This arm carries a drone's front right motor and folds 108° back along the body. 100,000 a year.

Datum: pivot axis; x along the arm, z from 0.3 mm above the frame's ear.
- Hinge pin 3.47 mm; its 8 mm collar supports the arm at z -0.2.
- Spring round the pin: 8.2 mm outside, 5.4 inside, 11 long, 80 N. Above it, from z 12.1, a sliding cam 8.4 mm across that turns with the arm by four 1.7 mm keys to radius 4.95, the first 9° clockwise of x from above.
- Plate at z 16.3, with a 14.6 mm spigot down to z 14.2.
- Open stop 5.5 mm beside the axis.
- Motor: x 129.5, z 21.5, 21 mm base, three M2 screws on a 15 mm circle; 5 N thrust.
- Leg joint at z 10.7 under the motor; screws at x 130.3, y ±8.6.
- Inside: three 1.3 mm wires, two 0.8 mm leads, a 40 x 5 mm lamp board shining down.
- Folded, it passes under z 19.2 as far as x 94, and under z 16.4 from x 94 to 116.

Thrust, wires and a downward lamp suit a channel that is open below. The beam is 11 mm wide, which puts its side on the stop, with 1.5 mm walls and its top at z 18. By x 89.5 it has dropped to 15.4 and so clears the lower ceiling by 1 mm. From there to x 101 the side that faces the body when folded is 2.8 mm thick, which makes up for some of the lost height.

Beside the knuckle, 5 N x 115 mm over a section modulus near 130 mm³ gives about 4.5 MPa. Stiffness and knocks therefore decide the material: nylon with 30% glass, injection moulded.

The 18 mm knuckle holds a central boss with the spring's well, four keyways and a 3.5 mm reamed bore. A ring of space round the boss, at least 1.6 mm wide, lets the 1.3 mm wires unwind as the arm folds. A notch in the knuckle's wall lets them out.

At the other end a 25.2 mm pod has a 1.5 mm floor for the motor and a rim round its base. Two bosses below take the leg's screws. A rebate along the beam's lower edges seats the lamp's lens.

The model, in FreeCAD:

```python
"""Front right arm."""

import math

import FreeCAD as App
import Part
from FreeCAD import Vector

DRAFT = 0.6  # degrees, tall walls
SHUT_OFF = 3  # degrees, edges along which a mould's halves shut on each other
WALL = 1.5  # frame and arms
PILOT = {1.7: 1.35}  # holes for the thread-forming screws
FRONT = dict(angle=72, length=129.5, fold=108, sense=1, seat=21.5, plate_turn=0)
KNUCKLE_R = 9
KNUCKLE_H = 16
PLAY = 0.3
BEAM_HALF, POD_R, POD_BORE_R = 5.5, 12.6, 11.2
FRONT_BEAM = [(5, 5.5, 5.5, 1, 15.95), (14, 5.5, 5.5, 1, 15.95), (17, 5.5, 5.5, 1, 18), (86, 5.5, 5.5, 1, 18), (89.5, 6.8, 5.5, 1, 15.4), (101, 6.8, 5.5, 1, 15.4), (105, 5.5, 5.5, 1, 15.4), (121, 5.5, 5.5, 1, 15.4)]
FRONT_POD_Z = 10.7
POD_RIM = 3.5
LENS_HALF = 4.45
LENS_T = 1
LEG_BACK = 15
LEG_SCREW = (0.8, 8.6)
COLLAR_TOP = -0.2
KNUCKLE_BORE, SLEEVE_D, SLEEVE_TOP = 3.5, 5.2, 4.2  # reamed
SPIGOT_D = 14.6
SPIGOT_H = 2.1
KNUCKLE_ROOF = 3.6
SOCKET_D, CAM_R, CAM_BODY, CAM_KEYS, CAM_KEY_W, CAM_KEY_R = 8.4, 3.5, 1.5, 4, 1.7, 4.95
CAM_RISE, CAM_FLAT, CAM_HEIGHT = 0.03, 17, 1.65  # mm a degree; degrees of flat each side of a peak
HINGE_SPRING = dict(fitted_length=11)
MOTOR_SCREW_R = 7.5

ORIGIN, Y_AXIS, Z_AXIS = Vector(0, 0, 0), Vector(0, 1, 0), Vector(0, 0, 1)


def tan(degrees):
    return math.tan(math.radians(degrees))


def polar(r, degrees):
    return r * math.cos(math.radians(degrees)), r * math.sin(math.radians(degrees))


def pairs(*places):
    return [(x, s * y) for x, y in places for s in (1, -1)]


def rect(x0, x1, y0, y1, r=0):
    return [(x0, y0, r), (x1, y0, r), (x1, y1, r), (x0, y1, r)]


def centred(x, y, size, r=0):
    return rect(x - size[0] / 2, x + size[0] / 2, y - size[1] / 2, y + size[1] / 2, r)


def outline(points, inset=0.0, z=0.0):
    """A closed wire through (x, y, corner radius) at height z, moved inward by inset."""
    if sum(a[0] * b[1] - b[0] * a[1] for a, b in zip(points, points[1:] + points[:1])) < 0:
        points = points[::-1]
    n, at, corners = len(points), [Vector(x, y, z) for x, y, _ in points], []
    for k, (_, _, r) in enumerate(points):
        a, b = (at[k] - at[k - 1]).normalize(), (at[(k + 1) % n] - at[k]).normalize()
        turn = math.atan2(a.cross(b).z, a.dot(b))
        place = at[k] + Vector(-a.y - b.y, a.x + b.x, 0) * (inset / (1 + a.dot(b)))
        radius = max(r - math.copysign(1, turn) * inset, 0.2) if r else 0
        corners.append((place, a, b, abs(turn), radius * math.tan(abs(turn) / 2)))
    share = [min(1, ((c[0] - d[0]).Length - 0.03) / (c[4] + d[4] + 1e-9)) for c, d in zip(corners, corners[1:] + corners[:1])]
    edges, ends = [], []
    for k, (place, a, b, turn, reach) in enumerate(corners):
        reach *= min(share[k], share[k - 1])
        middle = place + (b - a).normalize() * (reach * math.tan(turn / 4)) if reach else None
        ends.append((place - a * reach, place + b * reach, middle))
    for (start, end, middle), following in zip(ends, ends[1:] + ends[:1]):
        if middle is not None:
            edges.append(Part.Arc(start, middle, end).toShape())
        edges.append(Part.LineSegment(end, following[0]).toShape())
    return Part.Wire(edges)


def prism(points, z0, z1, draft=DRAFT, inset=0.0):
    """The outline at z0, drawn to z1 with its walls leaning in by draft (out, if negative)."""
    base = outline(points, inset, z0)
    if not draft:
        return Part.Face(base).extrude(Vector(0, 0, z1 - z0))
    return Part.makeLoft([base, outline(points, inset + abs(z1 - z0) * tan(draft), z1)], True, True)


def peg(d, z0, z1, place=(0, 0), draft=DRAFT):
    """A boss or hole of diameter d at z0 that tapers toward z1."""
    height = abs(z1 - z0)
    base = Vector(place[0], place[1], min(z0, z1))
    if not draft:
        return Part.makeCylinder(d / 2, height, base)
    bottom, top = d / 2, d / 2 - height * tan(draft)
    if z1 < z0:
        bottom, top = top, bottom
    return Part.makeCone(bottom, top, height, base)


def twin(shape):
    """The shape and its mirror image on the other side of the arm's centreline."""
    return [shape, shape.mirror(ORIGIN, Y_AXIS)]


ALONG_X = App.Rotation(Vector(1, 1, 1), 120)  # outlines in (y, z)


def beam(rows, wall=0.0):
    """A channel with chamfered shoulders, open below; with wall, the room inside."""
    sections = []
    for x, left, right, low, top in rows:
        if wall:
            left = right = BEAM_HALF
        lean, under = (top - 2.2 - low) * tan(1), 3 * bool(wall)
        points = [(left, low - under, 0), (left - lean, top - 2.2, 1.8), (left - 2.1, top, 1.8), (2.1 - right, top, 1.8), (lean - right, top - 2.2, 1.8), (-right, low - under, 0)]
        section = outline(points, wall)
        section.Placement = App.Placement(Vector(x, 0, 0), ALONG_X)
        sections.append(section)
    return Part.makeLoft(sections, True, True)


def groove_angle(arm):
    """The cams pass their peak at half fold."""
    return 90 + arm["plate_turn"] - arm["angle"] - arm["sense"] * arm["fold"] / 2


def cam_travel(arm):
    return CAM_RISE * (arm["fold"] / 2 - 2 * CAM_FLAT)


def cam_z(arm):
    """The sliding cam's valleys, with the arm at a stop."""
    return KNUCKLE_H + PLAY - 2 * CAM_HEIGHT + cam_travel(arm)


def spring_z(arm):
    return cam_z(arm) - CAM_BODY - HINGE_SPRING["fitted_length"]


def cam_keys(z0, z1, draft, play=0.0, turn=0.0):
    key = prism(rect(CAM_R, CAM_KEY_R, -CAM_KEY_W / 2, CAM_KEY_W / 2, 0.3), z0, z1, draft, -play)
    return [key.rotated(ORIGIN, Z_AXIS, turn + 360 / CAM_KEYS * (k + 0.5)) for k in range(CAM_KEYS)]


def knuckle_boss():
    return peg(11.9, COLLAR_TOP, KNUCKLE_H - 1, draft=-0.5).rotated(ORIGIN, Z_AXIS, 180)


def knuckle_room():
    return peg(15.6, -1, KNUCKLE_H - KNUCKLE_ROOF, draft=0.5).cut(knuckle_boss())


def knuckle_roof():
    return peg(2 * KNUCKLE_R - 0.6, KNUCKLE_H - KNUCKLE_ROOF, KNUCKLE_H + 1, draft=-1)


def wire_notch(arm):
    """The wires unwind from the boss as the arm folds, and never reach the notch's ends, which are rounded."""
    first, last = sorted((270 - arm["angle"] + 16 * arm["sense"], 55 * arm["sense"] % 360))
    fan = [(0, 0, 0), *((*polar(11.5, first + (last - first) * k / 4), 0) for k in range(5))]
    ends = [peg(1.7, 8, -1.5, polar(KNUCKLE_R - 0.65, a), 1) for a in (first, last)]
    return prism(fan, -1, 6.8, SHUT_OFF).cut(peg(13, -2, 12, draft=0)).cut(ends)


def hinge_socket(arm):
    """Room for the spring round the pin's sleeve, keyways for the cam, the reamed bore and the spigot's seat."""
    well = peg(SOCKET_D, spring_z(arm), KNUCKLE_H + 1, draft=-0.5).cut(peg(SLEEVE_D, 0, SLEEVE_TOP, draft=1))
    keyways = cam_keys(cam_z(arm) - cam_travel(arm) - CAM_BODY - 0.4, KNUCKLE_H, -0.5, 0.04, groove_angle(arm))
    bore = peg(KNUCKLE_BORE, COLLAR_TOP + 0.3, SLEEVE_TOP + 1, draft=0)
    bore_mouth = Part.makeCone(KNUCKLE_BORE / 2 + 0.3, KNUCKLE_BORE / 2, 0.3, Vector(0, 0, COLLAR_TOP))
    return [well, *keyways, bore.fuse(bore_mouth), peg(SPIGOT_D + 0.05, KNUCKLE_H - SPIGOT_H, KNUCKLE_H + 1, draft=-0.5)]


def motor_screws(x=0.0):
    return [(x + u, v) for u, v in (polar(MOTOR_SCREW_R, a) for a in (0, 120, 240))]


def leg_corner():
    """The leg fills this corner under the front pod."""
    return prism(rect(FRONT["length"] - LEG_BACK - 0.05, FRONT["length"] + 40, -40, 40), FRONT_POD_Z, -1, -SHUT_OFF)


def front_lens_plan(short):
    return rect(9.8, FRONT["length"] - LEG_BACK - short, -LENS_HALF, LENS_HALF)


def front_arm():
    length, seat, pod = FRONT["length"], FRONT["seat"], (FRONT["length"], 0)
    arm = peg(2 * KNUCKLE_R, 0, KNUCKLE_H)
    arm = arm.multiFuse([knuckle_boss(), beam(FRONT_BEAM), peg(2 * POD_R, FRONT_POD_Z, seat + POD_RIM, pod)]).removeSplitter()
    arm = arm.cut(leg_corner()).removeSplitter()
    beam_room = beam(FRONT_BEAM, WALL).cut(knuckle_boss()).cut(knuckle_roof())
    arm = arm.cut([knuckle_room(), beam_room, wire_notch(FRONT), *hinge_socket(FRONT)]).removeSplitter()
    arm = arm.cut(prism(front_lens_plan(-1), 0, FRONT_BEAM[0][3] + LENS_T, 0, -0.05)).removeSplitter()
    # Motor pod: a floor between the motor's recess and the room above the leg
    arm = arm.cut([peg(2 * POD_BORE_R, FRONT_POD_Z - 0.1, seat - WALL, pod, 1), peg(2 * POD_BORE_R - 0.4, seat, seat + 5, pod, -1)]).removeSplitter()
    arm = arm.multiFuse([peg(3.8, FRONT_POD_Z, seat - 1, (length + x, y), -DRAFT) for x, y in pairs(LEG_SCREW)]).removeSplitter()
    rib = prism(rect(length + LEG_SCREW[0] - 1.4, length + LEG_SCREW[0] + 1.4, LEG_SCREW[1], POD_BORE_R + 0.3), seat - 1, FRONT_POD_Z)
    arm = arm.multiFuse(twin(rib)).removeSplitter()
    arm = arm.cut([peg(PILOT[1.7], FRONT_POD_Z, FRONT_POD_Z + 5.5, (length + x, y), 0.5) for x, y in pairs(LEG_SCREW)]).removeSplitter()
    holes = [peg(2.2, seat - 3, seat + 1, p, draft=0) for p in motor_screws(length)]
    holes += [peg(7, seat - 3, seat + 1, pod, 0), prism(centred(length - 8.2, 0, (4, 5.6), 1), seat - 3, seat + 1, 0)]
    return arm.cut(holes).removeSplitter()


result = front_arm().mirror(ORIGIN, Y_AXIS)
Part.show(result)
```
